- Needed: 2,000 a year of the piece that turns a central air supply into a ring of flat jets, in the recess of a sheet gripper.
- Heights are from the recess roof, z = 0, up positive.
- The roof is flat between 19 and 22.5 mm diameter, and the jets must start right under it. The gripper's working face is at z = -2.4; nothing may stand past it.
- Over the roof is a chamber 19 mm wide and 1.8 mm high. From its ceiling a G1/8 thread runs upwards on the axis.
- The air fitting's stud comes down that thread to z = 6.6.
- 0.6 MPa, 0.75 at proof, acts on everything inside the joint with the roof.
- Flow between 110 and 160 L/min at 0.5 MPa, all of it through the jets.
- Paper dust gets in: a fitter must be able to take the piece out with a screwdriver.

The chamber is only 1.8 mm high, but the thread above it is wide, so the stem can be short and stout. I turn a 22 mm disc with a hollow G1/8 stem from 6061-T6 bar, then anodise it and dye it black. The stem has 4.3 mm of thread and ends at z = 6.1, 0.5 mm below the stud.

The neck is 8.4 mm with a 4 mm bore. Four 1.5 mm cross holes pierce it and still leave about 29 mm², so the 520 N from tightening to 1.7 N m gives a mean of only 18 MPa. The disc is worked harder, in bending from lip to neck: 520 N × 6.3 mm on the 22 mm of neck circumference that the screwdriver slot leaves 2 mm thick gives about 220 MPa, even without the help of the disc's hoop stiffness. 6061-T6 yields at 240 MPa or more, so the disc needs no raised hub, and the chamber stays open. Air at proof pushes with 260 N, half the clamp load.

The lip, 1 mm wide, bears on the roof. Twelve round-bottomed grooves 0.3 mm deep cross it and total 2.4 mm², for about 140 L/min. A slot 12 × 2 × 1 mm in the underside takes the screwdriver.

The part in OpenSCAD (millimetres):

```openscad
// Black core. z = 0 is the underside of its disc, 2 mm below the recess roof; the stem points up.

$fn = 96;
eps = 0.01;

G1_8_D = 9.728;  // ISO 228-1
BODY_H = 17;
RECESS_DEPTH = 2.4;
DISC_D = 22;
DISC_T = 2;
DISC_EDGE = 0.3;
CORE_Z = RECESS_DEPTH - DISC_T;  // the disc lies so far inside the working face
LIP_INSIDE_D = 20;
LIP_H = 0.4;
NOZZLE_COUNT = 12;  // 2.4 mm2 in all, for an estimated 130 to 140 L/min at 0.5 MPa
NOZZLE_D = 1;  // of the groove's round bottom
NOZZLE_DEPTH = 0.3;
HUB_D = 14;
NECK_ROOT = 0.4;  // radius where the stem meets the hub
STEM_CHAMFER = 0.6;
STEM_BORE_Z = 2;  // its floor
CROSS_COUNT = 4;  // air holes from the stem's bore to the chamber
CROSS_ANGLE = 45;
CROSS_D = 1.5;
CROSS_Z = 2.85;
DRIVE_SLOT_L = 12;  // for a 1.6 x 10 blade, ISO 2380
DRIVE_SLOT_W = 2;
DRIVE_SLOT_DEPTH = 1;

inlet_free = 8.5;
neck_d = 8.4;
neck_l = 1.8;
bore_d = 4;

stem_r = G1_8_D / 2;
neck_r = neck_d / 2;
thread_z = DISC_T + neck_l;
height = BODY_H - inlet_free - CORE_Z;  // from the disc's underside to the stem's tip

module body() {
    rotate_extrude()
        polygon(concat(
            [[0, 0],
             [DISC_D / 2 - DISC_EDGE, 0],
             [DISC_D / 2, DISC_EDGE],
             [DISC_D / 2, DISC_T]],
            [for (a = [270:-5:180])
                [neck_r + NECK_ROOT + NECK_ROOT * cos(a),
                 DISC_T + NECK_ROOT + NECK_ROOT * sin(a)]],
            [[neck_r, thread_z],
             [stem_r, thread_z],
             [stem_r, height - STEM_CHAMFER],
             [stem_r - STEM_CHAMFER, height],
             [0, height]]
        ));
}

// Gallery between hub and lip
module gallery() {
    translate([0, 0, DISC_T - LIP_H])
        linear_extrude(LIP_H + eps)
            difference() {
                circle(d = LIP_INSIDE_D);
                circle(d = HUB_D);
            }
}

// Nozzles across the lip
module nozzles() {
    for (i = [0:NOZZLE_COUNT - 1])
        rotate([0, 0, i * 360 / NOZZLE_COUNT])
            translate([(DISC_D + LIP_INSIDE_D) / 4, 0, DISC_T - NOZZLE_DEPTH + NOZZLE_D / 2])
                rotate([0, 90, 0])
                    cylinder(d = NOZZLE_D, h = DISC_D - LIP_INSIDE_D, center = true);
}

// Blind bore, and cross holes that open between the nozzles
module air_holes() {
    translate([0, 0, STEM_BORE_Z])
        cylinder(d = bore_d, h = height);
    for (i = [0:CROSS_COUNT - 1])
        rotate([0, 0, CROSS_ANGLE + i * 360 / CROSS_COUNT])
            translate([bore_d / 3, 0, CROSS_Z])
                rotate([0, 90, 0])
                    cylinder(d = CROSS_D, h = HUB_D / 2);
}

// Slot for the driver
module drive_slot() {
    translate([0, 0, -eps])
        linear_extrude(DRIVE_SLOT_DEPTH + eps)
            hull()
                for (side = [-1, 1])
                    translate([side * (DRIVE_SLOT_L - DRIVE_SLOT_W) / 2, 0])
                        circle(d = DRIVE_SLOT_W);
}

difference() {
    body();
    gallery();
    nozzles();
    air_holes();
    drive_slot();
}
```
